Please design the piece that holds the propeller motor in the tail of a small aircraft's nacelle.

Take the motor axis as datum. The motor has four M3 threads at 9.5 mm radius, at 0, 90, 180 and 270 degrees. Ahead of it is a printed nylon ring with a 42 mm bore and four M2.5 inserts in bosses at 21.2 mm radius, turned 20 degrees from the motor's threads. The nacelle around it is 47.4 mm inside, and motor and piece must draw out aft together.

The motor's cooling air arrives through the ring. The motor runs hot, and the inserts loosen if the nylon softens. Peak torque is 0.6 N m and thrust 18 N. In a landing the motor and propeller push across the axis with 110 N, 25 mm behind the piece. We need 60 a year.

Air must pass, heat must not. That points to an open spider in an insulating sheet, so I rout it from 3 mm phenolic laminate with a 2 mm cutter; a laser would char the resin and give off toxic fumes.

The hub is 21 mm across, with a 7.6 mm pad round each motor screw. Four arms run out to a 46.8 mm circle, 0.3 mm clear of the nacelle all round, and the gaps between them let the air by.

The landing puts 110 × 25 = 2,750 N mm on the plate. In the worst direction two opposite screws take it, 65 N each. At the hub's edge, 10.7 mm inboard, the arm is 9.8 mm wide: 65 × 10.7 / 14.8 mm³ = 47 MPa. The nearest motor screw's hole cuts into the arm's root, and 12 mm inboard it leaves 8.7 mm of width: 65 × 12 / 13.1 mm³ = 60 MPa. Such laminate bears both. The arms therefore taper from 12 mm at the centre to 7.2 mm at the rim.

A closed hole for an M2.5 screw would leave only 0.8 mm of laminate outside it, so these holes are slots open to the rim. The middle has a 9 mm hole.

The part in OpenSCAD (millimetres):

```openscad
// Motor plate.

$fn = 96;

// clearance holes
CLEAR_2_5 = 2.8;
CLEAR_3 = 3.4;
MOUNT = 3;
MOUNT_D = 46.8;
MOUNT_CROSS = 19;
MOUNT_HUB_D = 21;
MOUNT_ARM = [12, 7.2];
MOUNT_SCREW_R = 21.2;
MOUNT_SCREW_TURN = 20;

module ring(radius, count, start = 0) {
    for (k = [0 : count - 1])
        rotate(start + 360 * k / count)
            translate([radius, 0])
                children();
}

module arm() {
    root = MOUNT_ARM[0];
    tip = MOUNT_ARM[1];
    polygon([
        [0, -root / 2],
        [MOUNT_D / 2, -tip / 2],
        [MOUNT_D / 2, tip / 2],
        [0, root / 2]
    ]);
}

module slot(length, width) {
    hull()
        for (x = [-length / 2, length / 2])
            translate([x, 0])
                circle(d = width);
}

module plate() {
    linear_extrude(MOUNT)
        difference() {
            intersection() {
                union() {
                    circle(d = MOUNT_HUB_D);
                    ring(0, 4, MOUNT_SCREW_TURN) arm();
                    ring(MOUNT_CROSS / 2, 4) circle(3.8);
                }
                circle(d = MOUNT_D);
            }
            // motor face: four M3 on a 19 cross
            ring(MOUNT_CROSS / 2, 4) circle(d = CLEAR_3);
            ring(MOUNT_SCREW_R + 2, 4, MOUNT_SCREW_TURN) slot(4, CLEAR_2_5);
            circle(4.5);
        }
}

plate();
```
